A pair of folding pliers needs a pin on which each handle swings about 175 degrees round the tail of its jaw; it must come out again for service, and it lives in rain and sweat. Measured from the middle of the tail along the pin's axis, the tail's 5 mm bore bears from -2.35 to 2.35 mm, latch plates with 5 mm bores lie beside it, and the handle's two walls, with reamed 5 mm holes, lie from 7 to 8 mm on each side; whatever retains the pin may stand 2 mm out of the walls and measure 12 mm across. The hardest squeeze puts 2.3 kN across the pin, shared by the two walls, and 200,000 pins are needed a year.

With 1.15 kN at each wall and the tail bearing only in the middle, this pin is loaded mainly in bending. I make it a headed barrel, 4.95 mm in diameter and 16 mm long, tapped M3 at its foot for a screw. The 3 mm bore ends 6.3 mm in, 1.7 mm from the middle. There the moment is about 6.5 N·m on 10.3 mm³, or 630 MPa, so the barrel is 420 stainless, hardened. A 4 mm barrel with the same bore would reach about 1,500 MPa.

The length equals the width over the walls, so the screw seats on the barrel's end and cannot squeeze the handle. A counterbore 3.1 mm wide and 1 mm deep clears the screw's unthreaded neck.

The cone head is 8.8 mm across and 1.4 mm high, with a T10 socket. The pin is cold headed, and ground after hardening to keep 0.05 mm of play. It is blackened.

The model, in CadQuery:

```python
"""Handle pivot. The head's seat on the wall is at z = 0, with the head toward +z; the middle of the tail lies at z = -8."""

from math import cos, hypot, radians, sin
import cadquery as cq


def polar(r, angle):
    return (r * cos(radians(angle)), r * sin(radians(angle)))


HALF_W = 8
HINGE_D = 5
HINGE_PLAY = 0.05
CONE_HEAD = [(2.1, 1.4), (4.4, 0.4), (4.4, 0)]
HEAD_FILLET = 0.2
T10 = 2.8
SOCKET = (T10, 1.3)
HINGE_THREAD = 3
HINGE_SCREW_L = 4
BORE_BEYOND = 2.3
HINGE_L = 2 * HALF_W
PIVOT_CHAMFER, BORE_CSK = 0.2, 0.1
NECK_PLAY, NECK_DEPTH = 0.1, 1  # a counterbore in each pivot takes the unthreaded neck under its screw's head


def six_lobe(d, depth):
    """A hexalobular socket, ISO 10664: d over the lobes and 0.73 d between them."""
    corners = [polar(d * (0.58 if i % 2 == 0 else 0.345), 30 * i) for i in range(12)]
    return (
        cq.Workplane("XY")
        .polyline(corners).close()
        .extrude(-depth)
        .edges("|Z").filter(lambda e: hypot(e.Center().x, e.Center().y) > 0.5 * d)
        .fillet(0.08 * d)
        .edges("|Z").filter(lambda e: hypot(e.Center().x, e.Center().y) < 0.4 * d)
        .fillet(0.17 * d)
    )


def shank(d, length, lead=0.3):
    return [(d / 2, 0), (d / 2, lead - length), (d / 2 - lead, -length)]


profile = CONE_HEAD + shank(HINGE_D - HINGE_PLAY, HINGE_L, PIVOT_CHAMFER)
bore = (HINGE_THREAD, HINGE_SCREW_L + BORE_BEYOND)

top, foot = max(p[1] for p in profile), min(p[1] for p in profile)
piece = (
    cq.Workplane("XZ")
    .polyline([(0, top), *profile, (0, foot)]).close()
    .revolve(360, (0, 0), (0, 1))
    .edges(cq.selectors.NearestToPointSelector((0, 0, CONE_HEAD[1][1])))
    .fillet(HEAD_FILLET)
)
piece = piece.cut(six_lobe(*SOCKET).translate((0, 0, top)))
piece = piece.faces("<Z").workplane(origin=(0, 0, foot)).hole(bore[0], bore[1])
piece = (
    piece.faces("<Z").workplane(origin=(0, 0, foot))
    .cskHole(bore[0] + NECK_PLAY, bore[0] + 2 * BORE_CSK, 90, NECK_DEPTH)
)

result = piece
```
